- Body of a cable junction box that rides on a robot's turntable. Datum: centre of the underside, z up.
- End plates, 170 wide and 116 high, close it at x ±121 and are joined to it for good.
- A gasketed lid lies on its rim at z 116 and is held by M5 screws at (±95, ±69). They need threads here and are undone for service.
- The stand below has M5 threads at (15, -3), (105, -3) and (105, 45).
- A terminal strip, 180 x 40 x 84 high, stands on the floor; M5 from below at (-75, 36) and (-25, 36).
- Two M32 cable glands enter from below at (30, -52) and (90, -52). One 10 mm lead leaves at (-100, -52) through a grommet for a 16 mm hole in 2 mm sheet.
- Paper dust, constant starts and stops. 60 needed yearly.

One sheet of 2 mm DC01, laser-cut and folded four times, gives the floor, both long walls and two inward lips. A box folded from all four sides would need its corners closed as well; here the ends stay open and take flat plates, welded on.

The lips do two jobs. At 27 mm wide they give the gasket a flat seat, and they carry clinch nuts for the lid, because 2 mm of sheet is too thin for an M5 thread that is often undone. An opening 116 mm wide stays between them for hands and the terminal strip.

All floor holes are cut flat before folding: 32.5 mm for the glands, 16 for the grommet and 5.5 for the screws. The inner bend radius equals the sheet. Powder coat goes on after welding, so the seams are covered too.

The model, in FreeCAD:

```python
"""Junction box tray."""

import FreeCAD as App
import Part
from FreeCAD import Vector

M5_CLEAR = 5.5
SOCKET_D = 32
SHEET_T, LIP = 2, 26
LID_GASKET_SET = 2
TABLE_BOX = Vector(250, 170, 120)
TABLE_BOX_BOLTS = [(15, -3), (105, -3), (105, 45)]
LEAD_D, GROMMET = 10, 6  # cables; a grommet's hole is this much over its cable
CLINCH_HOLE = 6.4
SMALL_TERMINALS_Y = 36
SMALL_TERMINAL_BOLTS = [(-75, 0), (-25, 0)]
TABLE_BOX_FLOOR, TABLE_GLANDS = {"turn signal": (-100, -52, LEAD_D)}, {"power": (30, -52), "signal": (90, -52)}

width = TABLE_BOX.x - 4 * SHEET_T
tray_top = TABLE_BOX.z - SHEET_T - LID_GASKET_SET


def rounded_box(y, low, high, radius):
    """A box along X, as long as the tray, with its four long edges rounded."""
    box = Part.makeBox(width, y, high - low, Vector(-width / 2, -y / 2, low))
    return box.makeFillet(radius, [e for e in box.Edges if e.BoundBox.XLength > width / 2])


def holes(points, d, z):
    """Holes through the sheet that has its underside at z."""
    return [Part.makeCylinder(d / 2, SHEET_T + 2, Vector(x, y, z - 1)) for x, y in points]


lid_bolts = [(i * (TABLE_BOX.x - 60) / 2, j * (TABLE_BOX.y - 32) / 2) for i in (-1, 1) for j in (-1, 1)]
small_terminals = [(x, y + SMALL_TERMINALS_Y) for x, y in SMALL_TERMINAL_BOLTS]

# Folded sheet: inner bend radius SHEET_T, outer 2 * SHEET_T
outside = rounded_box(TABLE_BOX.y, 0, tray_top, 2 * SHEET_T)
inside = rounded_box(TABLE_BOX.y - 2 * SHEET_T, SHEET_T, tray_top - SHEET_T, SHEET_T)

# Opening between the two lips
gap = TABLE_BOX.y - 2 * LIP - SHEET_T
opening = Part.makeBox(width + 2, gap, 3 * SHEET_T, Vector(-width / 2 - 1, -gap / 2, tray_top - 2 * SHEET_T))

piece = outside.cut(inside).cut(opening)

cuts = holes(lid_bolts, CLINCH_HOLE, tray_top - SHEET_T)
for x, y, d in TABLE_BOX_FLOOR.values():
    cuts += holes([(x, y)], d + GROMMET, 0)
cuts += holes(TABLE_BOX_BOLTS + small_terminals, M5_CLEAR, 0)
cuts += holes(TABLE_GLANDS.values(), SOCKET_D + 0.5, 0)

result = piece.cut(cuts).removeSplitter()
Part.show(result)
```
